In the side gearbox of a pipe crawler an idler gear turns on a fixed pin between the body's wall and a removable cover. The wall is 7 mm thick and has a 6 mm hole. From its face, the gear's ball bearing (8 mm bore, 5 mm wide) starts at 1.5 mm, and a 6 mm hole in the cover starts at 6.6 mm and is 3.2 mm deep. The same pin must locate the cover. At peak torque two gear meshes push 250 N each the same way, so the pin takes 500 N. It runs in clean gas with a little grease. We need 1200 a year.

The pin has to place a bearing and a cover from one wall, so its diameters must run true to each other. I turn it from 303 bar, with both seats in one chucking.

The root is 6.03 mm for a press fit in the 6 mm hole and 6.5 mm long, so it stays inside the 7 mm wall. A 10 mm collar, 1.5 mm thick, stops the pressing and sets the bearing's distance. The 8 mm journal ends at 6.4 mm, just short of the bearing's far face. Beyond it a 5.96 mm nose enters the cover by 2.6 mm with 0.04 mm of play, so the cover goes on by hand and is still located.

If the nose carried nothing, 500 N at 4 mm from the wall would bend the 6 mm root with 94 MPa. The cover can't be counted on to lower that: even a plain 6 mm pin, held at the wall, would bend by only 0.003 mm at its tip, and the nose has 0.02 mm of play on each side. 303 yields at 190 MPa or more, twice the stress, so the root holds alone. Chamfers at both ends lead the pin in.

The model, in CadQuery:

```python
"""Idler pin."""

import cadquery as cq

PRESS = 0.03
PLAY = 0.04

pin = (
    cq.Workplane("XY", origin=(0, 0, -6.5))
    .circle((6 + PRESS) / 2)
    .extrude(6.5)
    .faces("<Z")
    .edges()
    .chamfer(0.4)
    .faces(">Z")
    .workplane()
    .circle(10 / 2)
    .extrude(1.5)
    .faces(">Z")
    .workplane()
    .circle(8 / 2)
    .extrude(6.4 - 1.5)
    .faces(">Z")
    .edges()
    .chamfer(0.3)
    .faces(">Z")
    .workplane()
    .circle((6 - PLAY) / 2)
    .extrude(9.2 - 6.4)
    .faces(">Z")
    .edges()
    .chamfer(0.4)
)

result = pin
```
